This part holds the drive of a travelling robot carriage at its distance from the carriage plate. Two are used, one each side of the pinion.

Datum is the pinion's axis, which stands square to the plate. The plate is steel, 25 mm thick, and between its windows it offers a strip from 75 to 135 mm to the side of the axis. The gearbox sits on a 20 mm bridge plate whose near face must lie 145 mm from the carriage plate. On each side the bridge has a 10 mm dowel hole, 105 mm to the side and 22 mm above the axis, with clearance holes for M12 screws 40 mm above and below it. The bridge ends 125 mm to the side. The pinion is 96 mm across and turns between the two parts. Its rack runs on beneath both of them, 115 to 140 mm from the carriage plate, with the tips of its teeth 42 mm below the axis.

The rack pushes with up to 7 kN along the rail and 2.5 kN upward, in both directions of travel. Yearly need: 300.

I use a plain block of S355 flat bar, 120 x 30 mm, sawn and welded to the plate with the 120 mm side upright. The 30 mm thickness leaves 15 mm of the strip on each side for the weld, and the inner face stands 42 mm clear of the pinion. The lower side lies 38 mm below the axis and passes 4 mm above the rack's teeth, so the bar can't be much wider.

The rail force bends the block across its thin side. If each block takes half and the bridge gives no help, 3.5 kN x 145 mm on a section modulus of 18,000 mm³ is 28 MPa. The upward force and the twist add only a few more, so nothing thicker is needed.

Welding pulls the blocks out of line, so the 145 mm length is faced afterwards, both ends in one plane. Each block then gets two M12 threads, 28 mm deep and 80 mm apart. The 10 mm hole between them, 11 mm deep, is reamed together with the bridge once the gear mesh is set, and its dowel holds that setting.

CAD program (build123d, mm):

```python
"""Drive neck. z = 0 is the end on the carriage plate, z points to the bridge and x runs upright; the z axis lies 105 mm beside the pinion's axis and 22 mm above it."""

from collections import namedtuple
from types import SimpleNamespace as Sizes
from build123d import *

WALL_Y = 655  # waist axis to the face of the booth wall
PITCH = {3: 0.5, 4: 0.7, 5: 0.8, 6: 1, 8: 1.25, 10: 1.5, 12: 1.75, 16: 2, 20: 2.5}
FRAME_DOWEL = (10, 20)
UP = (Align.CENTER, Align.CENTER, Align.MIN)
Holes = namedtuple("Holes", "kind d depth places")


def facing(way, level=0):
    """The frame of a face that looks along "+X", "-Y" ...; its x is the piece's x, or y on the X faces."""
    k = "XYZ".index(way[1])
    normal = Vector(*(i == k for i in range(3)))
    return Location(Plane(normal * level, x_dir=(0, 1, 0) if k == 0 else (1, 0, 0), z_dir=normal * int(way[0] + "1")))


def spots(way, level, points):
    """Places on such a face, each given by the piece's other two coordinates."""
    k = "XYZ".index(way[1])
    return [Pos(*p[:k], level, *p[k:]) * facing(way) for p in points]


def grid(xs, ys):
    return [(x, y) for x in xs for y in ys]


def both(v, middle=0):
    return (middle - v, middle + v)


def pinned(pin, places, play=0):
    """Reamed holes for one half of a dowel."""
    return Holes("ream", pin[0] + play, pin[1] / 2 + 1, places)


def rod(d, z0, z1):
    return Solid.make_cylinder(d / 2, z1 - z0, Plane.XY.offset(z0))


def drill(table):
    """Cuts a table of holes from the part being built."""
    for kind, d, depth, places in table:
        cutters = [Solid.make_cone(0, d / 2, d / 2, Plane.XY.offset(-d / 2))] if kind == "cone" else [rod(d, -depth, 0)]
        if kind == "tap":
            cutters.append(rod(d - PITCH[d], -depth - 2 * PITCH[d], -depth))
        for cutter in cutters:
            add([p * cutter for p in places], mode=Mode.SUBTRACT)


Shaft = namedtuple("Shaft", "d length key")
RAIL_MOTOR = Sizes(name="Rail motor", square=155, flange=14, pilot=(130, 4), circle=165, screw=(10, 30), length=290, tail=(140, 70), shaft=Shaft(32, 58, 10), rotor=(66, 95), sockets=20)
RAIL_GEARHEAD = Sizes(name="Rail gearhead", d=155, length=140, flange=20, pilot=(120, 8), circle=140, screw=10, deep=20, shaft=Shaft(40, 107, 12), collar=(50, 25), motor=RAIL_MOTOR, ratio=10)
RAIL_GEARHEAD.centre_hole = [Holes("thread", 16, 36, [Pos(0, 0, RAIL_GEARHEAD.shaft.length)])]  # DIN 332
MODULE = 1520
RAIL_LENGTH = 2 * MODULE
RECESS_Z = (297, 805)
SADDLE_T, CARRIAGE_T, NECK, LAND_DEEP = 24, 25, (120, 126, 30), 3
CARRIAGE_Y = WALL_Y + SADDLE_T + NECK[1]
CARRIAGE_BACK = CARRIAGE_Y + CARRIAGE_T
GUIDE = Sizes(wide=34, high=29, waist=25, pitch=80, length=RAIL_LENGTH - 20, z=(355, 565), block=(152, 100, 48), block_xs=(-255, 0, 255), holes=grid(both(31), both(41)), port=(66, 33, 30))  # size 35 profile rail
GUIDE_Y = CARRIAGE_BACK - LAND_DEEP + GUIDE.block[2]
SEAT_BAR = Sizes(t=15, stock=5, shoulder=8, beyond=3)  # flat bars welded along the beam; milling leaves a seat and a datum shoulder on each
BEAM = Sizes(y=both(100, GUIDE_Y + SEAT_BAR.t + 100), z=(RECESS_Z[0], RECESS_Z[0] + 300), wall=10, r=20)
RACK = Sizes(module=3, teeth=250, wide=25, high=29, foot=18, y=BEAM.y[0] + 55, z=BEAM.z[1] + SEAT_BAR.t, pitch=152)
NECK_BOLT = 40
BRIDGE_T = 20
BRIDGE_Y = RACK.y + RACK.wide + RAIL_GEARHEAD.collar[1] - BRIDGE_T
DRIVE_NECK = BRIDGE_Y - CARRIAGE_BACK


def neck_holes(length):
    return [Holes("tap", 12, 28, spots("+Z", length, grid(both(NECK_BOLT), [0]))), pinned(FRAME_DOWEL, [Pos(0, 0, length)])]


length = DRIVE_NECK

with BuildPart() as piece:
    Box(NECK[0], NECK[2], length, align=UP)
    drill(neck_holes(length))

result = piece.part
```
